- Rear half of a housing on the left side of a patrol robot's tower. It carries an aerial and an emergency stop.
- Datum: x = 0 at the tower's wall, outward; y = 0 at the seam with the front half, rearward; z = 0 at the housing's bottom.
- The tower wall ends at y = 38.
- Section at the seam: 228 wide, 137 high, outer corners cut from (212, 137) to (228, 121) and from (228, 22) to (206, 0). The front half's wall is 3 thick. Three M3 screws at y = −10 join the halves: x = 35 and 175 on top, 175 below.
- Front half's tabs: 3 thick, 22 wide, at z = 20 and 100, reaching y = 31. Each lies under an M5 tower bolt at y = 20, which also holds the support.
- Support: a 4 mm aluminium plate just inside the inner wall, to y = 236, from z = 9 to 129 (behind the tower its lower edge rises, to z = 69 at the end), with M5 nuts at (y, z) = (65, 33), (65, 113), (220, 79), (220, 113).
- Aerial: 148 mm dome, M16 stud at x = 107, y = 158 on top.
- Stop button: 22 mm, facing rearward, at x = 50, z = 94.
- Someone leans with 500 N at x = 180, y = 210.
- Rain. Ten a year.

Ten a year rules out a mould, and the shape has facets, ribs and bosses, so it is sintered in PA12 and painted. Walls are 3 mm.

The load sits about 175 out from the support plate and twists the shell. Two 4 mm ring ribs at y = 22 and 100 hold its section. Their 156 × 76 openings still pass cables and a hand. The inner top corner is thickened ahead of the second rib, where the tail pulls on the plate.

A 20 mm tongue, 2.8 thick with 0.2 of play, enters the front half and carries bosses for three M3 inserts. Pockets clear the front half's tabs by 0.5, so the tail comes off without loosening them. The underside rises 67 towards the tail. The nylon near the plate is the part to load-test.

Left bare, the seam's 0.2 gap would let rain in on top, and without a drain 5 mm of water would stand behind the first rib. So at assembly a bead of silicone is run from outside over the seam's top and outer side, and under the heads of the two top screws; it is slit with a knife when the tail comes off. The underside stays open. What still creeps in along the tower's wall leaves by two 5 mm drain holes through the floor at x = 100, y = 14 and 30, one on each side of the first rib.

The model, in FreeCAD:

```python
"""Left pod rear, drawn about the robot's datum: the brief's origin lies at (150, 200, 975). The spar is the brief's support plate."""

import FreeCAD as App
import Part
from FreeCAD import Vector

TOWER_X = 150
TOWER_BACK = 238
WALL = 3
POD_X, POD_Z, POD_BACK, POD_SEAM = 378, (975, 1112), 460, 200
POD_NOSE, POD_BROW, POD_CHIN_Y, POD_TAIL = (319, -18, 1022), (18, 1089), -6, (240, 1042)
POD_LAP, POD_PLAY, STOP_X, STOP_Z = 20, 0.2, 200, 1069
POD_RIB_Y, POD_RIB_T, POD_BOLT_Y, POD_BOLT_Z, POD_TAB = (140, 222, 300), 4, (50, 165, 220), (995, 1075), 22
SPAR_Y = (34, 436)
SPAR_Z = (984, 1104)
SPAR_T = 4
DOME_X = 257
DOME_Y = 358
UP = Vector(0, 0, 1)
DOWN = Vector(0, 0, -1)
LEFT = Vector(1, 0, 0)
REAR = Vector(0, 1, 0)
CLEAR = {5: 5.5}


def block(xs, ys, zs):
    return Part.makeBox(xs[1] - xs[0], ys[1] - ys[0], zs[1] - zs[0], Vector(xs[0], ys[0], zs[0]))


def slab(y_from, y_to):
    """All of the pod between two y."""
    return block((0, 400), (y_from, y_to), (900, 1200))


def rod(d, zs, places):
    """Cylinders between two heights along the way of each place."""
    return [Part.makeCylinder(d / 2, zs[1] - zs[0], at + way * zs[0], way) for at, way in places]


def drill(places, d, depth, above=0.5):
    return rod(d, (-depth, above), places)


def edges_of(points):
    return list(zip(points, [*points[1:], points[0]]))


def across(a, b):
    """Three points of the facet that runs along x through two (y, z)."""
    return [(0, *a), (0, *b), (1, *a)]


def faceted(facets, core, inset=0):
    """The convex body round the point core, with a facet through each three points, set in by inset."""
    core = Vector(*core)
    body = Part.makeBox(1000, 1000, 1000, core - Vector(500, 500, 500))
    for points in facets:
        a, b, c = [Vector(*p) for p in points]
        n = (b - a).cross(c - a)
        n.normalize()
        if n.dot(a - core) < 0:
            n = n * -1
        body = body.cut(Part.makeCylinder(2000, 2000, a - n * inset, n))
    return body


STOP_BUTTON = (Vector(STOP_X, POD_BACK, STOP_Z), REAR)  # on the pod's tail, open to a palm from above, behind and the side
SPAR_SCREWS = [(Vector(TOWER_X, y, z), LEFT * -1) for y, z in ((265, 1008), (265, 1088), (420, 1054), (420, 1088))]
LAP_SCREWS = [(Vector(x, POD_SEAM - POD_LAP / 2, z), way)
              for x, z, way in ((185, POD_Z[1], UP), (325, POD_Z[1], UP), (325, POD_Z[0], DOWN))]


def pod_body(inset):
    (x, y, z), (low, top) = POD_NOSE, POD_Z
    shoulder, crown, hip, keel = (POD_X, POD_SEAM, 1096), (362, POD_SEAM, top), (POD_X, POD_SEAM, 997), (356, POD_SEAM, low)
    outline = [(POD_CHIN_Y, low), (y, z), POD_BROW, (110, top), (440, top), (POD_BACK, 1096), (POD_BACK, POD_TAIL[1]), (POD_TAIL[0], low)]
    return faceted([*[across(a, b) for a, b in edges_of(outline)],
                    [(TOWER_X, 0, low), (TOWER_X, 0, top), (TOWER_X, POD_BACK, top)],
                    [shoulder, hip, (POD_X, POD_BACK, top)], [shoulder, hip, POD_NOSE],
                    [(POD_X, 428, low), (POD_X, 428, top), (345, POD_BACK, top)],
                    [shoulder, crown, (POD_X, POD_BACK, shoulder[2])], [shoulder, crown, (327, 12, 1074)],
                    [hip, keel, (POD_X, POD_BACK, hip[2])], [hip, keel, (x, y, 986)],
                    [(POD_X, POD_TAIL[0], hip[2]), (keel[0], POD_TAIL[0], low), (POD_X, 428, 1049)]], (250, POD_SEAM, 1050), inset)


def pod_room():
    """The hollow between a pod's ring ribs, whose openings pass the cables and a hand"""
    room = pod_body(WALL)
    for y in POD_RIB_Y:
        room = room.cut(slab(y - POD_RIB_T / 2, y + POD_RIB_T / 2))
        opening = block((262 - 78, 262 + 78), (y - POD_RIB_T, y + POD_RIB_T), (1049 - 38, 1049 + 38))
        corners = [e for e in opening.Edges if e.BoundBox.YLength > POD_RIB_T]
        room = room.fuse(opening.makeFillet(30, corners))
    room = room.cut(block((TOWER_X, TOWER_X + 18), (POD_SEAM, POD_RIB_Y[-1]), (SPAR_Z[1] + 1, POD_Z[1])))  # a thick corner where the tail pulls on the spar
    return room.removeSplitter()


def spar_way():
    """The gap along the inner wall through which the spar slides with its nuts"""
    return pod_body(WALL).common(block((TOWER_X, TOWER_X + WALL + SPAR_T + 4), SPAR_Y, (SPAR_Z[0] - 1, SPAR_Z[1] + 1)))


def pod_tabs(grow):
    """Two tabs of the front half reach back under the last bolts, so that these do not clamp the tail"""
    tabs = []
    r = POD_TAB / 2 + grow
    front, end = POD_SEAM - 1, POD_BOLT_Y[-1]
    for z in POD_BOLT_Z:
        low, high = Vector(TOWER_X, end, z - r), Vector(TOWER_X, end, z + r)
        arc = Part.Arc(low, Vector(TOWER_X, end + r, z), high).toShape()
        sides = Part.makePolygon([high, Vector(TOWER_X, front, z + r), Vector(TOWER_X, front, z - r), low])
        tabs.append(Part.Face(Part.Wire([arc, *sides.Edges])).extrude(Vector(WALL, 0, 0)))
    return tabs


def make_left_pod_rear():
    # screwed into the front half, so that lamps, aerial and stop button can be changed
    lap = pod_body(WALL + POD_PLAY).common(slab(POD_SEAM - POD_LAP, POD_SEAM + 1))
    room = pod_room().common(slab(POD_SEAM + 8, 500))
    mouth = pod_body(2 * WALL).common(slab(-100, POD_SEAM + 9))

    pod = pod_body(0).common(slab(POD_SEAM, 500)).fuse(lap).removeSplitter()
    for hollow in (mouth, room, spar_way()):
        pod = pod.cut(hollow)
    pod = pod.cut(block((TOWER_X + WALL - POD_PLAY, TOWER_X + WALL), (POD_SEAM, TOWER_BACK), (SPAR_Z[0] - 1, SPAR_Z[1] + 1)))
    for tab in pod_tabs(0.5):
        pod = pod.cut(tab)
    pod = pod.fuse(rod(10, (-11, -WALL - 1), LAP_SCREWS)).removeSplitter()

    holes = drill(SPAR_SCREWS, CLEAR[5] + 0.5, WALL)
    holes += drill([(Vector(DOME_X, DOME_Y, POD_Z[1]), UP)], 16.5, 5)
    holes += drill([STOP_BUTTON], 22.3, 5)
    holes += drill(LAP_SCREWS, 4, 12)
    # Drains on both sides of the first rib; silicone seals the seam's top and outer side, but not its underside.
    holes += drill([(Vector(250, POD_RIB_Y[1] + y, POD_Z[0]), DOWN) for y in (-8, 8)], 5, WALL + 1)
    return pod.cut(holes).removeSplitter()


result = make_left_pod_rear()
Part.show(result)
```
